Background: a toy's rear shell is thrown open by a spring-driven link. This part joins hinge, link and shell. Take the hinge axis as datum, with distances to the rear and upward in mm.
- Hinge: a fixed 1 mm steel pin between lugs 3.2 apart. From the axis to 3.6 behind it, gussets stand 4.8 apart.
- Link: 1.6 thick, with an eye 3.6 across, on a 1.5 × 9 steel pin, knurled at one end, at (13.8, −2.2). The pin must stay fixed in this part and the link must turn on it.
- The pin's ends stay bare beyond 2.4 from the middle, where the shell hooks on. Walls on the shell, 9.6 apart, shut the pin in endwise.
- Shell: rests at height 1.3 and is held by a 1.7 × 5 screw at 3.5, its head seated at height 2.2.
- Motion: 50° in one quick stroke. The link pushes with about 3 N at the start, with a shock as the shell stops.
- Quantity: 200,000 a year, one per toy.

Acetal turns on a steel pin without oil and grips another that is pressed in, so one injection-moulded piece serves both holes. The hinge bore is 1.1 mm for free running. The link's pin sits in a 1.45 mm bore, which holds it by its plain shank: the knurl is at the pin's end, which stands 2.3 mm out of the cheek. A press of 0.015 mm, enough where a knurl bites, would be less than a moulded hole's tolerance of about ±0.03 mm. The shell's walls would keep a loose pin in, but it could turn. The 0.05 mm of press leaves 0.02 to 0.08 mm, which stretches the bore by less than 6%, short of acetal's yield at about 9%. Even at 0.02 mm, and with the acetal's stiffness relaxed to 1000 MPa, the cheeks grip the pin with about 7 MPa over 11 mm², or nearly 80 N, against the link's 3 N. The pin is pressed in plain end first, so that its knurl doesn't widen the bore.

The link runs in a 2 mm slot between two 1.2 mm cheeks, which load its pin evenly on both sides. A 1.2 mm web joins the cheeks on top and carries the shell. Together they are 4.4 mm wide, which leaves the pin's ends bare. Towards the gussets the sides draw in to clear them. At the hinge the knuckle narrows to 2.8 mm to fit between the lugs.

A 4 mm boss round the 1.35 mm pilot goes down 4.2 mm, so the screw has its full 4.1 mm of thread. Both cross holes are cored by one slide, which keeps them parallel.

CAD program (build123d, mm):

```python
"""Wing bracket. The wing, which is the toy's rear shell, is screwed to it; it turns between the fixed lugs and takes the link between its cheeks.

Drawn where it stands in the toy: +y is to the rear, +z is up, and the hinge axis, the brief's datum, lies at y = -6.9, z = 38.4.
"""

import math
from build123d import *

def sin(angle):
    return math.sin(math.radians(angle))


def cos(angle):
    return math.cos(math.radians(angle))


def tan(angle):
    return math.tan(math.radians(angle))


def polar(centre, radius, angle):
    return (centre[0] + radius * cos(angle), centre[1] + radius * sin(angle))


def bearing(start, end):
    return math.degrees(math.atan2(end[1] - start[1], end[0] - start[0]))


wall = 1.2
play = 0.2                    # running clearance of mouldings
press = 0.05                  # more than a moulded hole's tolerance, as the link's pin is held by its plain shank; its knurl stays outside the cheeks and is not drawn
pin_d = 1.5
fine_pin_d = 1
short_screw_length = 5
pilot_d = 1.35
screw_boss_d = 4
wing_hinge = (-6.9, 38.4)
hinge_r = 1.4
hinge_half = 1.4
wing_eye, wing_eye_r = polar(wing_hinge, 14, -9), 1.8
link_thickness = 1.6
bracket_half, bracket_top = 2.2, 39.7
wing_screw, wing_seat_z = (0, -3.4), 40.6


def both_sides(half):
    return [*half, *[(-x, y) for x, y in reversed(half) if x]]


def box_plan(x0, x1, y0, y1):
    return [(x0, y0), (x1, y0), (x1, y1), (x0, y1)]


def inset(outline, by):
    """The outline with every side moved in by so much."""
    corners = list(zip(outline[-1:] + outline[:-1], outline, outline[1:] + outline[:1]))
    inward = math.copysign(90, sum(p[0] * q[1] - q[0] * p[1] for _, p, q in corners))
    turns = [(p, bearing(o, p), (bearing(p, q) - bearing(o, p) + 180) % 360 - 180) for o, p, q in corners]
    return [polar(p, by / cos(turn / 2), way + turn / 2 + inward) for p, way, turn in turns]


def pad(outline, start, end, taper=0, plane=Plane.XY, mode=Mode.ADD):
    """An outline sketched at start on the plane and extruded to end; with taper it narrows on the way."""
    with BuildSketch(plane.offset(start)) as foot:
        Polygon(*outline, align=None)
    if not taper:
        return extrude(foot.sketch, amount=end - start, dir=plane.z_dir, mode=mode)
    with BuildSketch(plane.offset(end)) as head:
        Polygon(*inset(outline, abs(end - start) * tan(taper)), align=None)
    return loft([foot.sketch, head.sketch], ruled=True, mode=mode)


def pocket(outline, start, end, taper=0, plane=Plane.XY):
    return pad(outline, start, end, taper, plane, Mode.SUBTRACT)


def turned(at, profile, plane=Plane.XY, mode=Mode.ADD):
    """A profile of (radius, height) revolved about the plane's normal through at."""
    origin = plane.from_local_coords(at)
    with BuildSketch(Plane(origin, plane.x_dir, -plane.y_dir)) as half:
        Polygon(*profile, align=None)
    return revolve(half.sketch, Axis(origin, plane.z_dir), mode=mode)


def peg(at, d, start, end, taper=0, tip=0, plane=Plane.XY, mode=Mode.ADD):
    """A round boss, d across at start; tip chamfers its end."""
    r, back = d / 2 - abs(end - start) * tan(taper), math.copysign(tip, end - start)
    return turned(at, [(0, start), (d / 2, start), *([(r, end - back)] if tip else []), (r - tip, end), (0, end)], plane, mode)


def bore(at, d, start, end, taper=0, mouth=0, plane=Plane.XY):
    """A hole, d across at start; mouth chamfers it there."""
    r, into = d / 2 - abs(end - start) * tan(taper), math.copysign(mouth, end - start)
    return turned(at, [(0, start), *([(d / 2 + mouth, start)] if mouth else []), (d / 2, start + into), (r, end), (0, end)], plane, Mode.SUBTRACT)


def slab(side_view, half=40, mode=Mode.ADD):
    """An outline in (y, z), extruded across the body."""
    return pad(side_view, -half, half, plane=Plane.YZ, mode=mode)


(hinge_y, hinge_z), (eye_y, eye_z) = wing_hinge, wing_eye
gap, web_z = link_thickness / 2 + play, bracket_top - wall
with BuildPart() as bracket:
    slab([(wing_screw[1], bracket_top), (eye_y + wing_eye_r, bracket_top), (eye_y + wing_eye_r, eye_z), (eye_y - wing_eye_r, eye_z), (eye_y - 5, 37), (wing_screw[1], 37)], bracket_half)
    pad(both_sides([(0, -4), (1.7, -4), (bracket_half, 2), (bracket_half, 16), (0, 16)]), 30, 41, mode=Mode.INTERSECT)
    peg(wing_eye, 2 * wing_eye_r, -bracket_half, bracket_half, plane=Plane.YZ)
    pocket(box_plan(-gap, gap, 1, 16), 30, web_z)
    peg(wing_screw, screw_boss_d, bracket_top, wing_seat_z - short_screw_length - 0.1, 0.6)
    slab([(hinge_y, bracket_top), (wing_screw[1], bracket_top), (wing_screw[1], 37), (hinge_y, 37.1)], hinge_half)
    peg(wing_hinge, 2 * hinge_r, -hinge_half, hinge_half, plane=Plane.YZ)
    bore(wing_screw, pilot_d, bracket_top, 30, mouth=0.15)
    bore(wing_hinge, fine_pin_d + 0.1, -hinge_half, hinge_half, plane=Plane.YZ)
    bore(wing_eye, pin_d - press, bracket_half, -bracket_half, mouth=0.15, plane=Plane.YZ)

result = bracket.part
```
